One handle design for two places on a laboratory machine's front: the sliding door, which is pushed up and pulled down, and the flap below it, which folds down and is raised again. Two per machine, 300 a year.

Both panels are flat there. Three M4 screws come from behind on one horizontal line, at mid-width and 300 mm to each side, and stand 8 mm out of the panel. On the flap this line is only 24.5 mm below the panel's upper edge. Side trims leave 1,600 mm of width.

Keep the handle within 40 mm of the panel: a tall waste bin is lifted out just in front of it.

The user works with one hand, anywhere along the handle, with up to 60 N in either direction along the panel and, to open the flap, away from it. Gloved hands, room temperature, wiped clean.

The hand pulls both ways, so the section is a T: a 10 mm wide foot with a lip on each side. Each lip overhangs by 12.5 mm and leaves 14 mm behind it for fingertips. The head is 35 mm wide, which keeps it 7 mm inside the flap's upper edge, and the handle stands 20 mm proud.

The section is the same over the whole 694 mm, so it is an aluminium extrusion, sawn, tapped and powder coated. The length reaches 47 mm past the outer screws and gives room for a hand anywhere in the middle of the panel. The outer edges are rounded by 3 mm and the gripped ones by 2 mm.

A 60 N push on the lip acts 17 mm off the panel and tips the handle about its foot's edge, 5 mm from the screws. If one screw took it all, that is 60 x 17 / 5 = 204 N. Opening the flap pulls the lip away from the panel, at worst at its outer edge, 22.5 mm from the foot's far edge: 60 x 22.5 / 5 = 270 N on one screw. Both are little for M4. The threads are 10.8 mm deep, so the screws clamp before they bottom.

CAD program (OpenSCAD, mm):

```openscad
// Handle.

$fn = 96;

SKIN = 2;
HANDLE_LONG = 694;
COARSE = 0.7;  // pitch of M4
HANDLE_HOLES = [-300, 0, 300];
FLAP_HANDLE_SCREWS = [4, 10];  // ISO7380 M4x10: diameter, length

WEB = 10;
HEAD = 35;
HEAD_Z = 14;  // underside of the head
TOP_Z = 20;
INNER_R = 2;  // between web and head
LOWER_R = 2;
UPPER_R = 3;
eps = 0.01;

module handle_section() {
    // head
    hull()
        for (side = [-1, 1]) {
            translate([side * (HEAD / 2 - LOWER_R), HEAD_Z + LOWER_R]) circle(LOWER_R);
            translate([side * (HEAD / 2 - UPPER_R), TOP_Z - UPPER_R]) circle(UPPER_R);
        }

    // web
    translate([-WEB / 2, 0]) square([WEB, HEAD_Z + 1]);

    // fillets between web and head
    difference() {
        translate([-WEB / 2 - INNER_R, HEAD_Z - INNER_R])
            square([WEB + 2 * INNER_R, INNER_R + 1]);
        for (side = [-1, 1])
            translate([side * (WEB / 2 + INNER_R), HEAD_Z - INNER_R]) circle(INNER_R);
    }
}

// Screw holes that start at the far side of the skin and go up into the handle.
module tapped(screw, places) {
    for (x = places)
        translate([x, 0, -SKIN])
            cylinder(d = screw[0], h = screw[1] + 4 * COARSE);
}

module handle() {
    difference() {
        rotate([90, 0, 90])
            linear_extrude(HANDLE_LONG, center = true) handle_section();
        tapped(FLAP_HANDLE_SCREWS, HANDLE_HOLES);
    }
}

handle();
```
